At each end of a motor's stator tooth the coil has to turn over steel without touching it. Datum: the stack's end face; r from the motor axis, height away from the stack.

- Tooth 12.5 mm wide, slot from r 32.5 to 52; locating hole 3 mm at r 54.5.
- Slot liners, 0.5 mm thick, lie against both tooth sides and stand 3.75 mm out of the stack. Their ends must be covered.
- Coil: 72 turns of 1.14 mm wire, laid by needle. Its end turns pile up 4 mm at the inner end and 8 mm at the outer.
- At one end of the stack only, a 2 mm circuit board rests 14 mm up, with a 2 mm hole at r 53.
- The rotor passes at r 29.3.
- Winding near 130 °C; class F.
- 216,000 pieces a year.

PPS with 40 % glass keeps its shape at winding heat and under wire tension, and at this number it is injection-moulded.

The body is a saddle. Its base is as wide as the tooth and 4 mm high, so the liners end 0.25 mm below the crown. The crown is 13.5 mm wide and laps both liners. Its upper edges are rounded to 1.3 mm for the wire.

Two cheeks, each 2 mm thick, hold the end turns. The inner one rises to 10.5 mm, the outer to 14, each just above its wire. The outer cheek is 24 mm wide, as the coil spreads there, and also carries the board. A 1.6 mm post on it enters the board's hole.

Below, a 2.8 mm peg locates the piece in the stack. The saddle is hollowed from beneath to 2 mm walls as far as r 51.5, so that it doesn't sink under the coil. The heel beyond, which holds the peg, stays solid, 5.3 mm long and 4 mm high: it cools more slowly and can sink, but no wire lies on it.

The model, in FreeCAD:

```python
"""Tooth insulator. Lies on the end of the tooth along +x: a hollow saddle whose rounded crown laps the liners' cuffs, two cheeks, a peg below and a post for the board above."""

import math

import FreeCAD as App
import Part
from FreeCAD import Vector

TOOTH_W = 12.5
TOOTH_FROM = 32.5
TOOTH_TO = 51.5
SLOT_BOTTOM = 52
PEG_D, PEG_L, PEG_AT, PEG_PLAY = 3, 4, 54.5, 0.2
LINER_T = 0.5
RESIN_GAP = 0.02
CUFF = 4
CROWN_T, CHEEK_H, INNER_CHEEK_H, CHEEK_T, OUTER_CHEEK_W = 1.5, 14, 10.5, 2, 24
SADDLE_H = CUFF + CROWN_T
POST_D = 1.6
POST_L = 2.8
POST_AT = SLOT_BOTTOM + CHEEK_T / 2


def rectangle(middle, length, width, radius, z):
    """Wire of a rectangle centred on (middle, 0), with rounded corners if radius > 0."""
    x, y = length / 2, width / 2
    if radius == 0:
        corners = [(-x, -y), (x, -y), (x, y), (-x, y), (-x, -y)]
        return Part.makePolygon([Vector(middle + px, py, z) for px, py in corners])
    arcs = []
    for sx, sy, start in ((1, -1, 270), (1, 1, 0), (-1, 1, 90), (-1, -1, 180)):
        centre = Vector(middle + sx * (x - radius), sy * (y - radius), z)
        points = []
        for angle in (start, start + 45, start + 90):
            a = math.radians(angle)
            points.append(centre + Vector(radius * math.cos(a), radius * math.sin(a), 0))
        arcs.append(points)
    edges = []
    for i, points in enumerate(arcs):
        edges.append(Part.Arc(*points).toShape())
        edges.append(Part.LineSegment(points[2], arcs[(i + 1) % 4][0]).toShape())
    return Part.Wire(edges)


def tapered_block(middle, length, width, radius, z, height, taper):
    """Block from z to z + height that narrows by the taper angle on every side."""
    inset = abs(height) * math.tan(math.radians(taper))
    start = rectangle(middle, length, width, radius, z)
    end = rectangle(middle, length - 2 * inset, width - 2 * inset, max(radius - inset, 0), z + height)
    return Part.makeLoft([start, end], True, True)


nose, heel, crown_w = TOOTH_FROM - CHEEK_T, PEG_AT + PEG_D / 2 + 0.8, TOOTH_W + 2 * (LINER_T + RESIN_GAP)

saddle = tapered_block((nose + heel) / 2, heel - nose, TOOTH_W, 0, CUFF, -CUFF, 1)

crown = Part.makeBox(POST_AT - nose - 1, crown_w, CROWN_T, Vector(nose + 1, -crown_w / 2, CUFF))
crown_edges = [
    e for e in crown.Edges
    if e.CenterOfMass.z > SADDLE_H - 0.01 and abs(e.CenterOfMass.y) > crown_w / 2 - 0.01
]
crown = crown.makeFillet(CROWN_T - 0.2, crown_edges)

cheeks = []
for middle, width, top in ((nose + CHEEK_T / 2, TOOTH_W, INNER_CHEEK_H), (POST_AT, OUTER_CHEEK_W, CHEEK_H)):
    cheeks.append(tapered_block(middle, CHEEK_T, width, 0.6, CUFF, top - CUFF, 0.7))

hollow = tapered_block(
    (TOOTH_FROM + TOOTH_TO) / 2, TOOTH_TO - TOOTH_FROM, TOOTH_W - 2 * CHEEK_T, 1, 0, SADDLE_H - CHEEK_T, 1
)

post = Part.makeCone(POST_D / 2, POST_D / 2 - 0.1, POST_L, Vector(POST_AT, 0, CHEEK_H))
peg = Part.makeCone((PEG_D - PEG_PLAY) / 2 - 0.1, (PEG_D - PEG_PLAY) / 2, PEG_L, Vector(PEG_AT, 0, -PEG_L))

insulator = saddle.multiFuse([crown] + cheeks).removeSplitter()
insulator = insulator.cut(hollow)
insulator = insulator.multiFuse([post, peg]).removeSplitter()

result = insulator
Part.show(result)
```
